A 480×480×5 mm laminate probe card (15 ppm/K) needs a backbone, 100 a year and under 15 kg, for 15 to 85 °C, 250 N per handle and 1000 N of tester pins pushing on the board's lands, in fields up to 26.7 wide (21.4 beyond y 200) centred at x −114.25, −159.95 and −205.65 and reaching from y −196.3 to 229.7, with no lands from y ±86.8 to ±95.4. From card centre and seat plane, the board lies 13 wafer-side (M4 at x ±91.4, ±137.1, ±182.8 and ±228.5, rows 36.5 apart to y ±219; 3 mm dowels at −228.5, ±228) over a flush 114×10 stiffener with M4 on radius 50 (six pulling from 30°, three pushing from 0°). Also fitted are 24 mm guide bushes with 28×3 flanges at x ±256.5, a 4 mm key pin at (256.5, 15), M6 clamps at (−260, ±158) and (260, ±172), 15 mm key holes at (−251, ±125) and (251, ±139), M5 rollers (x ±64, ±142) and M4 handles (x 0, ±42) on edges y ±241, 6.5 wafer-side, and a 191×466×2 cover (M4 at x ±89, y ±54.75 and ±200.75), within 20 behind the seats.

The pins must reach the board through the frame, yet the board needs support right beside them. A solid plate 28 deep would weigh 474 × 482 × 28 × 7.9e-6 = 51 kg, so windows 37 wide cut it down to ribs. Those between the pin columns are 8.7 wide, which leaves 2.35 of metal on each side of an M4 thread.

I choose 304 stainless. Over the 457 between outer screw columns it outgrows the board by 457 × 2.3e-6 × 65 = 0.07 at 85 °C; aluminium would outgrow it by about 0.25. Milling from plate avoids a casting pattern for 100 a year, with stress relief before finishing because most of the plate is cut away.

The ribs reach 15 behind the seats, inside the 20 allowed. Tabs, ears and edges are only the 13 flange, whose tester face forms the seats. Some windows narrow near the edge, to keep metal round the roller threads. A bridge across the middle holds the stiffener in a seat 114.5 across and 10 deep.

CAD program (build123d, mm):

```python
"""Frame, wafer side up. Z 0 is the ribs' tester face; the seat plane is at z 15."""

from math import cos, radians, sin
from build123d import *

def ring_of(radius, count, start=0):
    angles = [radians(start + 360 * k / count) for k in range(count)]
    return [(radius * cos(a), radius * sin(a)) for a in angles]


def four(x, y):
    return [(x, y), (-x, y), (-x, -y), (x, -y)]


def spaced(count, pitch, middle=0):
    return [middle + (k - (count - 1) / 2) * pitch for k in range(count)]


PITCH = {1.6: 0.35, 2: 0.4, 3: 0.5, 4: 0.7, 5: 0.8, 6: 1}
CLEAR = {1.6: 1.8, 2: 2.2, 3: 3.4, 4: 4.5}
COUNTERBORE = {2: (4.3, 0.6), 3: (6.5, 3.2), 4: (8, 4.5)}
TIGHT = 0.02
COLUMN_PITCH, ROW_PITCH = 45.7, 36.5
RIBS = [k * COLUMN_PITCH for k in (2, 3, 4, 5)]
BOARD_SCREWS = [(s * x, y) for s in (-1, 1) for x in RIBS for y in spaced(13, ROW_PITCH)]
TOOLING_HOLES = four(RIBS[-1], 228)[1:]
FRAME_DOWELS = TOOLING_HOLES[:2]
FRAME_DOWEL = (3, 12)
FIELD_X = [-x - COLUMN_PITCH / 2 for x in RIBS[:-1]]
FRAME_T, FLANGE_T, THREAD_DEPTH, PILOT_DEPTH, EDGE_DEPTH = 28, 13, 9, 12, 15
FRAME_X, FRAME_Y, RAIL_X, RAIL_RAMP, SHOULDER_Y = 237, 241, 204, 10, 225
GRID = (466, 2 * SHOULDER_Y)  # the deep ribs under the flange
WINDOW_W, WINDOW_END, WINDOW_R, CROSS_Y, CROSS_W = 37, 233, 6.5, 2.5 * ROW_PITCH, 4  # 2 or more clear of the lands
BAY_W, BRIDGE_Y = 168, 66
BOSS_Y, NECK_Y, NECK_W, NECK_R, BAY_NECK_W = 220, 200, 26, 4, 112  # necks leave metal round the followers' studs
CROSS_NEAR, CROSS_FAR = spaced(2, CROSS_W, CROSS_Y)
WINDOWS = [(sorted({p for x in columns for p in four(x, (near + far) / 2)}), (width, far - near, radius))
           for columns, width, near, far, radius in (
               (FIELD_X, WINDOW_W, -CROSS_NEAR, CROSS_NEAR, WINDOW_R), (FIELD_X[::2], WINDOW_W, CROSS_FAR, WINDOW_END, WINDOW_R),
               (FIELD_X[1:2], WINDOW_W, CROSS_FAR, BOSS_Y, WINDOW_R), (FIELD_X[1:2], NECK_W, NECK_Y, WINDOW_END, NECK_R),
               ([0], BAY_W, BRIDGE_Y, BOSS_Y, WINDOW_R), ([0], BAY_NECK_W, NECK_Y, WINDOW_END, WINDOW_R))]
TAB_X, TAB_L, TAB_R, TAB_ROOT_R, TAB_HOLE_D = 270, 66, 4, 3.5, 15
TAB_Y = {1: 150, -1: 136}  # right and left differ, so that the dock's key pins enter the holes one way round only
TAB_HOLES = [(side * 251, s * (y - 11)) for side, y in TAB_Y.items() for s in (1, -1)]
TAB_THREADS = [(side * 260, s * (y + 22)) for side, y in TAB_Y.items() for s in (1, -1)]
EAR_X, EAR_R, EAR_ROOT_R = 256.5, 22, 19
EARS = ring_of(EAR_X, 2)
BUSH_CHAMFER = 0.5
BUSH_D = 24
BUSH_FLANGE_T = 3
BUSH_SEAT_D = 28.4
KEY_D, KEY_Y = 4, 15
EDGE_Z = FRAME_T - FLANGE_T / 2
FOLLOWERS = four(64, FRAME_Y) + four(142, FRAME_Y)
HANDLE_HOLES = spaced(3, 42)
HANDLE_SCREWS = [(x, y) for y in (FRAME_Y, -FRAME_Y) for x in HANDLE_HOLES]
REBATE = (200, 4.5)
COVER_SCREWS = [p for row in (1.5, 5.5) for p in four(89, row * ROW_PITCH)]
STIFFENER_T = 10
STIFFENER_SEAT_D = 114.5
BRIDGE_HOLE_D = 70
STIFFENER_SCREWS = ring_of(50, 6, 30)  # from the tester side, once the board has placed the stiffener
LEVEL_SCREWS, LEVEL_SCREW = ring_of(50, 3), (4, 12)  # each pushes between two of those; set under the docking load


def frame_outline():
    """Corners as (x, y, radius), anticlockwise."""
    corners = []
    for side, y in TAB_Y.items():
        near, far = y - TAB_L / 2, y + TAB_L / 2
        quarter = [(EAR_X + EAR_R, EAR_R, EAR_R - 0.01), (FRAME_X, EAR_R, EAR_ROOT_R), (FRAME_X, near, TAB_ROOT_R), (TAB_X, near, TAB_R),
                   (TAB_X, far, TAB_R), (FRAME_X, far, TAB_ROOT_R), (FRAME_X, SHOULDER_Y, 0), (SHOULDER_Y, FRAME_X, 0),
                   (RAIL_X + RAIL_RAMP, FRAME_X, 0), (RAIL_X, FRAME_Y, 0)]
        half = [(u, -v, r) for u, v, r in reversed(quarter)] + quarter
        corners += [(side * u, side * v, r) for u, v, r in half]
    return corners


def at(places, z):
    return [Pos(x, y, z) for x, y in places]


def under(places, z):
    return [p * Rot(180, 0, 0) for p in at(places, z)]


def on_edge(places, out=0):
    """Places on the frame's front and back faces, with z pointing outward."""
    return [Pos(x, y, EDGE_Z) * Rot(-90 if y > 0 else 90, 0, 0) * Pos(0, 0, out) for x, y in places]


with BuildPart() as frame:
    with BuildSketch(Plane.XY.offset(FRAME_T)):
        with BuildLine():
            FilletPolyline([(x, y) for x, y, _ in frame_outline()], radius=[r for *_, r in frame_outline()], close=True)
        make_face()
    extrude(amount=-FLANGE_T)
    with BuildSketch():
        Rectangle(*GRID)
    extrude(amount=FRAME_T - FLANGE_T)
    with BuildSketch():
        for places, size in WINDOWS:
            with Locations(places):
                RectangleRounded(*size)
    extrude(amount=FRAME_T, mode=Mode.SUBTRACT)
    with BuildSketch():
        Rectangle(REBATE[0], GRID[1])
    extrude(amount=REBATE[1], mode=Mode.SUBTRACT)
    with Locations((0, 0, FRAME_T)):
        CounterBoreHole(BRIDGE_HOLE_D / 2, STIFFENER_SEAT_D / 2, STIFFENER_T)
    with Locations(at(EARS, FRAME_T)):
        CounterBoreHole(BUSH_D / 2, BUSH_SEAT_D / 2, BUSH_FLANGE_T)
    with Locations((-EAR_X, 0, FRAME_T - BUSH_FLANGE_T)):
        CounterSinkHole(BUSH_D / 2, BUSH_D / 2 + BUSH_CHAMFER, counter_sink_angle=90)
    for places, d in ((TAB_HOLES, TAB_HOLE_D), (TAB_THREADS, 6), ([(EAR_X, KEY_Y)], KEY_D - TIGHT),
                      (FRAME_DOWELS, FRAME_DOWEL[0] - TIGHT), (LEVEL_SCREWS, LEVEL_SCREW[0])):
        with Locations(places):
            Hole(d / 2)
    with Locations(under(STIFFENER_SCREWS, REBATE[1])):
        CounterBoreHole(CLEAR[4] / 2, COUNTERBORE[4][0] / 2, COUNTERBORE[4][1])
    with Locations(at(BOARD_SCREWS, FRAME_T) + under(COVER_SCREWS, REBATE[1])):
        Hole(4 / 2, THREAD_DEPTH)
        Hole((4 - PITCH[4]) / 2, PILOT_DEPTH)
    for places, d in ((HANDLE_SCREWS, 4), (FOLLOWERS, 5)):
        with Locations(on_edge(places)):
            Hole(d / 2, EDGE_DEPTH)
            Hole((d - PITCH[d]) / 2, EDGE_DEPTH + 2)

result = frame.part
```
